A servo's housing is closed from below by this cover, which comes off for service. Heights are from its underside, x from its centre toward the lead, mm.
- Case above: 40.5 x 20.2 outside, walls 1.1, seam at 4.2. Its screw columns, 1.96 in radius, fill the corners down to the seam.
- Four screws on 35.4 x 15.4, thread 2, heads 3.3 x 1.2, which mustn't stand proud.
- Motor, 17 in diameter, at x -9.9: its end is at 2.8, with solder tags down to 1.4. It is held from above.
- Circuit board 16.6 x 17.4, centred at x 7.2, underside at 10, under ledges of the case; keep it from dropping.
- Rubber grommet at the lead end, centred on the seam: neck 6.1 x 3.1, to be squeezed; collar 7.4 x 4.2 x 1 behind the wall.
- Keeps dust out. 100,000 a year.

This is a shallow tray with a 1.2 mm floor, injection moulded in PA6-GF30 and parted at the seam.

The screw heads sink into corner recesses 1.2 mm deep. Inside, the floor steps up over them to keep 1.1 mm of material over each recess. A round pocket in the rim leaves 0.4 mm below the motor's can, so the cover never pushes on it, and the tags still clear the floor.

Lips 0.9 mm high and 1 mm thick stand inside the case walls with 0.1 mm of play. They locate the cover and make a stepped path for dust. They are left out at the motor, the grommet and the case's screw columns, where there is no room.

Four fingers rise to 0.15 mm below the board's edges and trap it under its ledges, so the board needs no screws. The grommet's notch, 5.8 x 2.8 mm when the case is shut, is smaller than the neck and grips it.

CAD program (FreeCAD, mm):

```python
"""Bottom cover."""

import FreeCAD as App
import Part
from FreeCAD import Vector
from math import radians, tan

LENGTH = 40.5
WIDTH = 20.2
LOWER_SEAM = 4.2
DRAFT = 0.5
CORNER_R = 0.5
WALL = 1.1
LIP_H, LIP_T, LIP_PLAY = 0.9, 1, 0.1  # the cover's locating lips
LEAD_IN = 0.2
OUTPUT_X = 10.1
CENTRE_X = OUTPUT_X - 11
MOTOR_X = CENTRE_X - 9  # the motor's axis
CHAMFER_W, CHAMFER_H, FLOOR = 1.2, 2.9, 1.2
RECESS_R, RECESS_H = 2.7, 1.2
DIMPLE_D, DIMPLE_H, PIP_D, PIP_Z = 2.6, 0.4, 1, 0.15
SCREW_PITCH = (35.4, 15.4)
SCREW_HOLE_D = 2.2
COLUMN_R = 1.96
MOTOR_D = 17
MOTOR_L = 20
MOTOR_Z = 22.8
BOARD_X = 7.2
BOARD_Z = 10
LEDGE_PITCH = 13.6
LEDGE_W = 1.4
BOARD_PLAY = 0.15
GROMMET_COLLAR = (7.4, 4.2, 0.5)
GROMMET_NOTCH = (5.8, 2.8, 0.5)  # squeezes the neck's rubber by a fifth onto the lead


def lean(height):
    """What the draft takes off a side over this height."""
    return height * tan(radians(DRAFT))


def grid(pitch_x, pitch_y, x=0):
    """Four points round (x, 0)."""
    return [(x + i * pitch_x / 2, j * pitch_y / 2) for i in (-1, 1) for j in (-1, 1)]


def box(length, width, height, z, x=0):
    """A box that stands at height z, centred on (x, 0)."""
    return Part.makeBox(length, width, height, Vector(x - length / 2, -width / 2, z))


def rounded_rectangle(length, width, radius, centre):
    """A level outline with rounded corners."""
    x, y = length / 2 - radius, width / 2 - radius
    arcs = [
        Part.makeCircle(radius, centre + Vector(i * x, j * y, 0), Vector(0, 0, 1), angle, angle + 90)
        for i, j, angle in ((1, 1, 0), (-1, 1, 90), (-1, -1, 180), (1, -1, 270))
    ]
    edges = []
    for arc, following in zip(arcs, arcs[1:] + arcs[:1]):
        start = arc.valueAt(arc.LastParameter)
        end = following.valueAt(following.FirstParameter)
        edges += [arc, Part.makeLine(start, end)]
    return Part.Wire(edges)


def corner_outlines(radius, z):
    """The four corners of the case, out from this radius round each case screw."""
    return [
        rounded_rectangle(4 * radius, 4 * radius, radius, Vector(x, y, z))
        for x, y in grid(SCREW_PITCH[0] + 2 * radius, SCREW_PITCH[1] + 2 * radius)
    ]


def corner_blocks(radius, z, height):
    """The corners as solids."""
    return [Part.Face(wire).extrude(Vector(0, 0, height)) for wire in corner_outlines(radius, z)]


def cover_skin():
    """A shallow tray with chamfered edges."""
    sections = []
    for z, inset in ((0, CHAMFER_W), (CHAMFER_H, 2 * lean(LOWER_SEAM - CHAMFER_H)), (LOWER_SEAM, 0)):
        sections.append(rounded_rectangle(LENGTH - 2 * inset, WIDTH - 2 * inset, CORNER_R, Vector(0, 0, z)))
    return Part.makeLoft(sections, True, True)


lip = (LENGTH - 2 * (WALL + LIP_PLAY), WIDTH - 2 * (WALL + LIP_PLAY))
tray = (lip[0] - 2 * LIP_T, lip[1] - 2 * LIP_T)
collar_w = GROMMET_COLLAR[0] + 2 * LEAD_IN
cover = cover_skin()

# Recesses for the screw heads, and the dimple with its pip
mouth_r = RECESS_R + RECESS_H * tan(radians(4 * DRAFT))
recesses = [
    Part.makeLoft([mouth, end], True, True)
    for mouth, end in zip(corner_outlines(mouth_r, 0), corner_outlines(RECESS_R, RECESS_H))
]
cover = cover.cut(recesses)
cover = cover.cut(Part.makeCone(DIMPLE_D / 2, DIMPLE_D / 2 - DIMPLE_H, DIMPLE_H, Vector(CENTRE_X, 0, 0)))
pip = Part.makeCone(PIP_D / 2, PIP_D / 2 + 2 * lean(DIMPLE_H), DIMPLE_H, Vector(CENTRE_X, 0, PIP_Z))
cover = cover.fuse(pip).removeSplitter()

# Inside, stepped over the recesses and round the screw columns
for z, radius in ((FLOOR, RECESS_R + WALL), (RECESS_H + WALL, COLUMN_R)):
    height = LOWER_SEAM - z
    cover = cover.cut(box(*tray, height, z).cut(corner_blocks(radius, z, height)))
motor_z = MOTOR_Z - MOTOR_L - 2 * LEAD_IN
cover = cover.cut(Part.makeCylinder(MOTOR_D / 2 + 0.15, LOWER_SEAM, Vector(MOTOR_X, 0, motor_z)))

# Lips that locate the middle case, clear of motor and grommet
lips = box(*lip, LIP_H, LOWER_SEAM).cut(
    [
        box(*tray, LIP_H, LOWER_SEAM),
        *corner_blocks(COLUMN_R + LEAD_IN, LOWER_SEAM, LIP_H),
        box(LENGTH, collar_w, LIP_H, LOWER_SEAM),
        box(2 * (SCREW_PITCH[0] / 2 + MOTOR_X - 1), WIDTH, LIP_H, LOWER_SEAM, MOTOR_X),
    ]
)
cover = cover.multiFuse(lips.Solids).removeSplitter()
top_edges = [e for e in cover.Edges if e.CenterOfMass.z > LOWER_SEAM + LIP_H - 0.01]
cover = cover.makeChamfer(LEAD_IN / 2, top_edges)

# Four fingers that keep the board under its ledges
finger_top = BOARD_Z - BOARD_PLAY
fingers = []
for x, y in grid(LEDGE_PITCH, lip[1] - LEDGE_W, BOARD_X):
    sections = []
    for z, width in ((FLOOR, LEDGE_W), (finger_top, LEDGE_W - 2 * lean(finger_top - FLOOR))):
        corner = Vector(x - width / 2, y - width / 2, z)
        sections.append(Part.makePlane(width, width, corner).OuterWire)
    fingers.append(Part.makeLoft(sections, True, True))
cover = cover.multiFuse(fingers).removeSplitter()

# Notch for the grommet's neck, and a pocket for its collar
notch_w, notch_h, notch_r = GROMMET_NOTCH
notch = box(2 * WALL, notch_w, notch_h, LOWER_SEAM - notch_h / 2, LENGTH / 2 - WALL)
notch = notch.makeFillet(notch_r, [e for e in notch.Edges if e.BoundBox.XLength > WALL])
cover = cover.cut(notch)
pocket_l, pocket_h = LIP_T + LEAD_IN, GROMMET_COLLAR[1] + LEAD_IN
cover = cover.cut(box(pocket_l, collar_w, pocket_h, LOWER_SEAM - pocket_h / 2, lip[0] / 2 - pocket_l / 2))
cover = cover.cut([Part.makeCylinder(SCREW_HOLE_D / 2, LOWER_SEAM, Vector(x, y, 0)) for x, y in grid(*SCREW_PITCH)])

result = cover.removeSplitter()
Part.show(result)
```
